An electron gun bends its beam by a magnetic field across its width. You design the side plate that leads the field from the magnet to the beam; each gun has one on either side, 50 a year in all.

Datum: y = 0 at the melt, negative forward; z = 0 on the gun's base. The inner face lies against these parts:
- magnet end, y 101 to 125, z 0 to 60
- copper body, M5 threads at (8, 17) and (72, 17)
- cover, M5 at (-55, 81) and (105, 81)
- sweep coil, M5 at (-55, 65)

On top, at z = 87, a 3 mm trimming strip needs two M4 threads, 11 apart along y about y = -70. The beam runs forward as far as y = -76, in 9 mT. Everything is in high vacuum, warm, and taken apart for cleaning.

The plate must carry flux and be clean in vacuum. Mild steel S235 does the first, and nickel plating keeps it from rusting between runs. It is cut from 10 mm plate, then drilled and tapped.

It runs from y = 125, flush with the back of the magnet, to -85, which is 9 beyond the beam. It is 87 high, so the trimming strip lies on its top edge. The front lower corner is cut off aslant.

Thickness follows from the edge threads: M4 in 10 leaves 3 of steel on each side. The flux is no problem. 9 mT over some 210 x 87 mm, gathered into a section of 87 x 10, gives about 0.2 T, far from saturation.

Five plain 5.5 holes take the M5 screws. With no countersinks, the plate has no hand, and the same piece fits left and right.

The part in OpenSCAD (millimetres):

```openscad
// Pole plate, lying flat: x is the gun's y, y is the height over the gun's base (the brief's z),
// and z runs through the thickness from its middle.
// GUN_Z, GUN_FLOOR, GUN_TOP and the screws' heights count from the chamber's floor, 98 lower.

$fn = 96;

GUN_Z = 90;
GUN_BASE_T = 8;
GUN_TOP = 185;
POLE_T = 10;
GUN_Y = [-85, 125];
POLE_FOOT_Y = -30;
GUN_FLOOR = GUN_Z + GUN_BASE_T;
POLE_SCREWS = [
    [8, 115], [72, 115],      // body
    [-55, 179], [105, 179],   // cover
    [-55, 163]                // coil
];
POLE_TIP_Y = -70;
POLE_TIP_PITCH = 11;

height = GUN_TOP - GUN_FLOOR;
eps = 0.01;

module plate() {
    linear_extrude(POLE_T, center = true)
        polygon([
            [POLE_FOOT_Y, 0],
            [GUN_Y[1], 0],
            [GUN_Y[1], height],
            [GUN_Y[0], height],
            [GUN_Y[0], 35]
        ]);
}

module screw_holes() {
    for (p = POLE_SCREWS)
        translate([p[0], p[1] - GUN_FLOOR, 0])
            cylinder(d = 5.5, h = 2 * POLE_T, center = true);
}

// Blind holes in the top edge
module tip_screw_holes() {
    for (s = [-1, 1])
        translate([POLE_TIP_Y + s * POLE_TIP_PITCH / 2, height - 9, 0])
            rotate([-90, 0, 0])
                cylinder(d = 4, h = 9 + eps);
}

difference() {
    plate();
    screw_holes();
    tip_screw_holes();
}
```
